Behind each wheel motor of an outdoor robot, a plastic cup covers the brake and the encoder. Please design what keeps spray out between the cup's rim and the motor.

Everything is centred on the motor's axis, and the datum is the motor's flat rear face, an octagon 60 mm across its flats. The cup's rim is a ring from 58.6 to 62.6 mm in diameter and stops 1 mm short of that face. At the middle of one flat, a slot for two leads cuts 14 mm out of the rim; a rubber strip fills it and ends 1.1 mm from the face. Two M3 screws pull the cup on and cannot press hard. The brake stands on three round feet of 5.5 mm on a 48 mm circle; its 56 mm body begins 5.2 mm from the face. The seal goes on before the brake. Nothing moves between these pieces. We need 480 a year.

With light screws and a fixed 1 mm gap, the seal must be soft. A flat ring of 1.5 mm foam is squeezed by a third and evens out small errors in the rim. Under the rubber strip it is still squeezed by 0.4 mm, just over a quarter.

The bore is 55 mm. The brake's feet reach 53.5 mm across, so they stand free inside it. The outside is 63.6 mm, which leaves 0.5 mm beyond the rim all round. The ring is glued to the motor, so it stays in place while brake and cover go on.

Its weak places are the middles of the octagon's flats. There the motor's edge lies 30 mm from the axis, and only 0.7 mm of the rim's 2 mm has metal behind it. That will keep out spray but not a jet.

A plain ring is laser cut from sheet, with no tool to pay for.

CAD program (build123d, mm):

```python
"""Cover seal."""

from functools import cache
from build123d import *

BRAKE_D = 56
COVER_WALL = 2
COVER_R = BRAKE_D / 2 + 1.3 + COVER_WALL
FOAM = 1.5  # free thickness of the foam sheet; the 1 mm gap between rim and motor squeezes it by a third


def turned(profile):
    """The half section through (radius, z) points, to revolve about Z."""
    with BuildSketch(Plane.XZ) as half:
        Polygon(*profile, align=None)
    return half.sketch


def revolved(*profile):
    with BuildPart() as part:
        revolve(turned(profile), Axis.Z)
    return part.part


def ring(bore, outside, high, low=0):
    return revolved((bore / 2, low), (outside / 2, low), (outside / 2, high), (bore / 2, high))


@cache
def make_cover_seal():
    return ring(BRAKE_D - 1, 2 * COVER_R + 1, FOAM)


result = make_cover_seal()
```
